The charge socket of a pool robot is watertight by itself, but grit must be kept from its pins. This is its cap. Heights are from the face that the socket is mounted on.

- Socket: a flange 17 mm across up to 2 mm, a neck 9 mm across up to 3.6, and a nose 10.4 mm across up to 5.5.
- A post, 6.5 mm thick and 3.5 high, stands 21 mm from the socket's axis. A screw with a 12 mm flange closes its end.
- Wet fingers must be able to pull the cap off, and it must not get lost.
- It stays on while the robot drives and when it is lifted out.
- Chlorinated or salt water, sun, opened once per use.
- Yearly number: 100,000.

The groove behind the socket's nose is what holds the cap. A bead inside its rim closes to the neck's 9 mm and has to stretch over the 10.4 mm nose, by 16 %. Silicone does that every day and stands pool water and sun, so the cap is pressed from silicone, and the bead strips off the mould's core in the same way.

The cap rests on the socket's flange. It is 1.5 mm thick at its end, and grips the nose with 0.1 mm of squeeze on the radius.

A strap, 5 mm wide and 1.5 thick, runs to a ring round the post. The ring's hole is 6.7 mm, so it turns freely, and the 12 mm screw flange, which covers all its 10.9 mm and is 1.8 times as wide as the hole, keeps it on. On the far side a tab 7 mm wide sticks out about 13 mm beyond the cap, enough for wet fingers.

The part in build123d (millimetres):

```python
"""Port plug."""

import functools
from build123d import *

BOSS_D = 6.5
ROW_Y = 31  # the socket and the strap's post stand in one row
STRAP_AT = (16, ROW_Y)
JACK_AT = (37, ROW_Y)
JACK_FLANGE, JACK_NECK, JACK_NOSE = (8.5, 2), (4.5, 3.6), (5.2, 5.5)  # radius, and how far each stands out from the face that the socket is mounted on
STRAP = 1.5  # thickness of the port plug's strap and walls


def turned(points):
    """A solid of revolution about z through (radius, z) points."""
    with BuildPart() as body:
        with BuildSketch(Plane.XZ):
            Polygon(*points, align=None)
        revolve(axis=Axis.Z)
    return body.part


@functools.cache
def make_port_plug():
    """A cap that snaps over the socket's nose and keeps grit from its pins; its rim on z = 0, 2 off the face that the socket is mounted on, and its closed end toward -z. It hangs on a strap, and has a tab to pull it by."""
    neck, nose, reach = JACK_NECK[0], JACK_NOSE[0], JACK_AT[0] - STRAP_AT[0]
    bead, room = JACK_FLANGE[1] - JACK_NECK[1], JACK_FLANGE[1] - JACK_NOSE[1] - 0.1
    with BuildPart() as plug:
        with BuildSketch():
            SlotCenterPoint((nose + 3, 0), (0, 0), 7)
            with Locations((-reach / 2, 0)):
                Rectangle(reach, 5)
            with Locations((-reach, 0)):
                Circle(BOSS_D / 2 + 2.2)
                Circle(BOSS_D / 2 + 0.1, mode=Mode.SUBTRACT)
            Circle(nose + 1, mode=Mode.SUBTRACT)
        extrude(amount=-STRAP)
        add(turned([(neck + 0.5, 0), (nose + STRAP + 0.3, 0), (nose + STRAP, room - STRAP), (0, room - STRAP), (0, room), (nose - 0.1, room), (nose - 0.1, bead), (neck, bead), (neck, -0.6)]))
    return plug.part


result = make_port_plug()
```
